- Holds a wet wiping pad flat on the floor under a robot's water tank, follows the floor and spreads the water.
- Datum: x from the centre line, y rearward from the robot's middle, z up from the floor.
- Tank and belly above: z 9. Pad below: 3 thick, held by two hook tapes 20 x 50 and a folded hem that grips a front edge 2.4 thick at y 32, x ±84.
- Four posts, 4.6 across, end at z 5.8, at (±112, 62) and (±66, 126). Screw heads under them are 7 across. Round each post is a well 12 across, roof z 16, with a spring 6.4 across pressing down 0.5 N.
- Travel: 1 up, 1.5 down.
- Peg 3.6 across at (0, 129.5), down to z 5.8.
- Two water outlets at (±45, 43), z 8.2.
- Body outline: half width 149 at y 50, 129 at y 100, 99 at y 130. A latch cover starts at y 137.9.
- 150,000 a year.

A wide, thin plate that is always wet must stay flat, so it is a shallow PC-ABS tray: a 3 mm floor with an upturned edge 2 mm thick, and four long ribs.

The outline follows the body 0.3 mm inside it, for the widest wipe. The edge ends at z 8, which allows the 1 mm rise. At the front a tongue 2.4 mm thick takes the pad's hem.

At each post stands a cup. Its 5.3 mm hole leaves about 0.3 mm round the post, so the plate can tilt. The cup's shoulder is at z 7.3, 1.5 mm above the screw head, and catches on it when the robot is lifted. The spring sits on the cup's top.

A gutter 146 x 6 mm lies under both outlets and lets water through five 2 mm holes, 34 mm apart. Recesses 0.8 mm deep underneath take the hook tapes, and a hole clears the peg.

CAD program (CadQuery, mm):

```python
"""Mop plate."""

import math
import cadquery as cq

SIDES = (1, -1)  # the robot's left, then its right
HALF = 155  # half the length and width
SIDE_R = 240  # the plan's four long arcs
CORNER_R = 115
CORNER_AT = 35  # centre of a corner arc, along x and y
DRAFT = 1
RIB_DRAFT = 0.6
BELLY = 9  # ground clearance
RIM = 32.5  # seam of chassis and upper housing
REAR_INSET = 0.6  # the rear body lies this far inside the bumper's line
SMALL = dict(pilot=1.75, clear=2.6, boss=4.6, head=5)
TANK_GATE = (0, 129.5)  # a peg under the sprue, which passes the mop plate
PLATE_Y = (32, 45.3, 137.6)  # tongue's front, front, rear
PLATE_SCREWS = [(112, 62), (66, 126)]  # the plate floats on four posts, which hang in dry wells of the tank
PLATE_RISE, PLATE_DROP = 1, 1.5
PLATE_POST = 5.8  # z of a post's end
PLATE_CUP = (7.8, 1.4)  # bore and wall of the cup that takes a screw's head
PAD_T = 3
PLATE_T, TONGUE_T = 3, 2.4
PAD_Y = (29.5, 42, 50.5, 136)  # hem's front and seam, front, rear
PAD_TONGUE = 86
HOOK_TAPE = (80, 92, 20, 50)  # x, y and sizes
DRIP_AT = (45, 43)
DRIP_HOLES = (-68, -34, 0, 34, 68)


def pair(*points):
    """Each point and its mirror image across the middle."""
    return [(s * p[0], *p[1:]) for p in points for s in SIDES]


def level(z):
    """A workplane at height z."""
    return cq.Workplane("XY", origin=(0, 0, z))


def body_plan(inset, front, rear, radius, corner):
    """The robot's rounded square, cut off at front and rear, with rounded corners."""
    side_r, corner_r = SIDE_R - inset, CORNER_R - inset
    meet = math.atan2(CORNER_AT, CORNER_AT + SIDE_R - HALF)
    start = math.asin(front / side_r)
    end = math.asin((rear - CORNER_AT) / corner_r)

    def on_side(a):
        return (HALF - SIDE_R + side_r * math.cos(a), side_r * math.sin(a))

    def on_corner(a):
        return (CORNER_AT + corner_r * math.cos(a), CORNER_AT + corner_r * math.sin(a))

    right = [on_side(start), on_side((start + meet) / 2), on_side(meet), on_corner((meet + end) / 2), on_corner(end)]
    left = [(-x, y) for x, y in right]
    wire = (
        cq.Workplane("XY")
        .moveTo(*right[0])
        .threePointArc(right[1], right[2])
        .threePointArc(right[3], right[4])
        .lineTo(*left[4])
        .threePointArc(left[3], left[2])
        .threePointArc(left[1], left[0])
        .close()
        .val()
    )
    return (
        cq.Sketch()
        .face(wire)
        .vertices("<Y")
        .fillet(radius)
        .reset()
        .vertices(">Y")
        .fillet(corner)
        .reset()
    )


PLATE_RIM = BELLY - PLATE_RISE
CUP_SEAT = PLATE_POST + PLATE_DROP  # hangs on the screw's head when the robot is lifted
CUP_TOP = CUP_SEAT + PLATE_CUP[1]


def plate_skin(w):
    """The mop plate's outside (w = 0), or the room in it."""
    tip, front, rear = PLATE_Y
    depth = PLATE_RIM - PAD_T - (PLATE_T if w else 0)
    body = (
        level(PLATE_RIM)
        .placeSketch(body_plan(REAR_INSET + 0.3 + w, front + w, rear - w, 5 - w, 35 - w))
        .extrude(-depth, taper=12)
    )
    y0, y1 = tip + w, front + w + 20  # the tongue runs on into the body
    tongue = (
        level(PLATE_RIM)
        .center(0, (y0 + y1) / 2)
        .rect(2 * (PAD_TONGUE - 1.5 - w), y1 - y0)
        .extrude(-depth, taper=12)
    )
    return body.union(tongue)


def gutter(w):
    """The plan of the drip gutter, widened by w."""
    return (
        cq.Sketch()
        .rect(2 * DRIP_HOLES[-1] + 10 + 2 * w, 6 + 2 * w)
        .vertices()
        .fillet(2 + w)
        .reset()
    )


def make_mop_plate():
    base, rim = PAD_T + TONGUE_T, PLATE_RIM
    screws = pair(*PLATE_SCREWS)
    gutter_y = DRIP_AT[1] + 1

    plate = plate_skin(0).cut(plate_skin(2))
    plate = plate.cut(level(base).box(2 * HALF, PAD_Y[1] - 2, RIM - base, centered=(True, False, False)))

    # gutter's wall, screw cups and ribs
    wall = level(base - 1).center(0, gutter_y).placeSketch(gutter(1.4)).extrude(rim - 1.2 - (base - 1), taper=DRAFT)
    cup_h = CUP_TOP - (base - 1)
    cup_r = PLATE_CUP[0] / 2 + PLATE_CUP[1] + cup_h * math.tan(math.radians(RIB_DRAFT))
    cups = level(base - 1).pushPoints(screws).circle(cup_r).extrude(cup_h, taper=RIB_DRAFT)
    ribs = (
        level(base - 1)
        .pushPoints([(x, 90) for x in (-45, -15, 15, 45)])
        .rect(1.4, 70)
        .extrude(rim - 0.8 - (base - 1), taper=DRAFT)
    )
    plate = plate.union(wall).union(cups).union(ribs)

    # gutter, drip holes, hook tape's recesses, screw heads and posts
    trough = level(base).center(0, gutter_y).placeSketch(gutter(0)).extrude(RIM - base)
    drips = level(0).pushPoints([(x, DRIP_AT[1] + 2) for x in DRIP_HOLES]).circle(1).extrude(RIM)
    hooks = level(0).pushPoints(pair(HOOK_TAPE[:2])).rect(*HOOK_TAPE[2:]).extrude(PAD_T + 0.8)
    heads = (
        level(PAD_T - 1)
        .pushPoints(screws)
        .circle((PLATE_CUP[0] + 0.1) / 2)
        .extrude(CUP_SEAT - (PAD_T - 1), taper=0.5)
    )
    bores = level(0).pushPoints([*screws, TANK_GATE]).circle((SMALL["boss"] + 0.7) / 2).extrude(RIM)
    return plate.cut(trough).cut(drips).cut(hooks).cut(heads).cut(bores)


result = make_mop_plate()
```
